A plastic dial, turned by the fingers with up to 0.32 N m, needs a metal core to pass its torque to a steel shaft and to take the pull of the one M3 screw that holds dial and core on. With the outer face of the shaft's ball bearing as zero, the shaft's 5.5 mm square ends at 5.8 mm, the floor of the cap's shallow recess in the dial's outer face, in which the screw's head is countersunk flush, lies at 11.8 mm, and the core sits in a dial boss 15.2 mm across. The bearing's inner ring measures 8 by 10.5 mm, and nothing may touch its outer ring; 150 cores are needed a year.

The screw pulls the dial toward the shaft, so the hub has to be a solid post between the dial and the bearing's inner ring. It is turned from 6061 aluminium, 9.5 mm long. That leaves 2.3 mm of dial over the hub, of which the screw's countersink takes 1.7 mm and leaves 0.6 mm under the seat, and the hub's top stands 3.7 mm over the shaft's end, so the screw clamps the dial against the hub and not against the shaft's end.

The first 1.2 mm is turned down to 10.4 mm and bears on the inner ring only. Above that the hub is 13 mm with two milled flats 11 mm apart. The flats spread the torque over soft plastic better than the shaft's own small square would, and the 15.2 mm boss keeps about 1 mm of wall at its thinnest. A 5.55 mm square is broached right through, with 0.05 mm of play on the shaft. It leaves most of the screw's seat, which is 6.7 mm across at its widest, over a hole, so the dial itself must carry the pull out to the hub's rim. At the square's sides the dial is 1.7 mm thick, which gives 4 × 5.55 × 1.7 = 38 mm² in shear. The usual 1.2 N m for an M3 screw pulls with about 2000 N, or 53 MPa, and would tear a dial of PA12. The screw must therefore be tightened to only 0.2 N m, which gives about 330 N or 9 MPa, and be held by threadlocker.

The part in CadQuery (millimetres):

```python
"""Dial hub. Z points from the bearing to the dial; the bearing's outer face, the brief's zero, lies at Z = 32.5."""

import cadquery as cq

LEAD = 0.3
SMALL_BEARING = (8, 16, 5)
NEAR_SMALL_AT = 27.5
SQUARE_PLAY = 0.05
SQUARE = 5.5
DIAL_HUB_D = 13
DIAL_HUB_FLATS = 11
DIAL_HUB_END = 42

HUB_START = NEAR_SMALL_AT + SMALL_BEARING[2]
SHOULDER_D = 10.4
SHOULDER_END = HUB_START + 1.2

shoulder = (
    cq.Workplane("XY", origin=(0, 0, HUB_START))
    .circle(SHOULDER_D / 2)
    .extrude(SHOULDER_END - HUB_START)
    .faces("<Z")
    .edges()
    .chamfer(LEAD)
)

flats = (
    cq.Workplane("XY", origin=(0, 0, HUB_START))
    .rect(2 * DIAL_HUB_D, DIAL_HUB_FLATS)
    .extrude(20)
)

hub = (
    cq.Workplane("XY", origin=(0, 0, SHOULDER_END))
    .circle(DIAL_HUB_D / 2)
    .extrude(DIAL_HUB_END - SHOULDER_END)
    .edges("%CIRCLE")
    .chamfer(LEAD)
    .intersect(flats)
    .union(shoulder)
)

square = (
    cq.Workplane("XY", origin=(0, 0, HUB_START))
    .rect(SQUARE + SQUARE_PLAY, SQUARE + SQUARE_PLAY)
    .extrude(DIAL_HUB_END - HUB_START)
)

result = hub.cut(square)
```
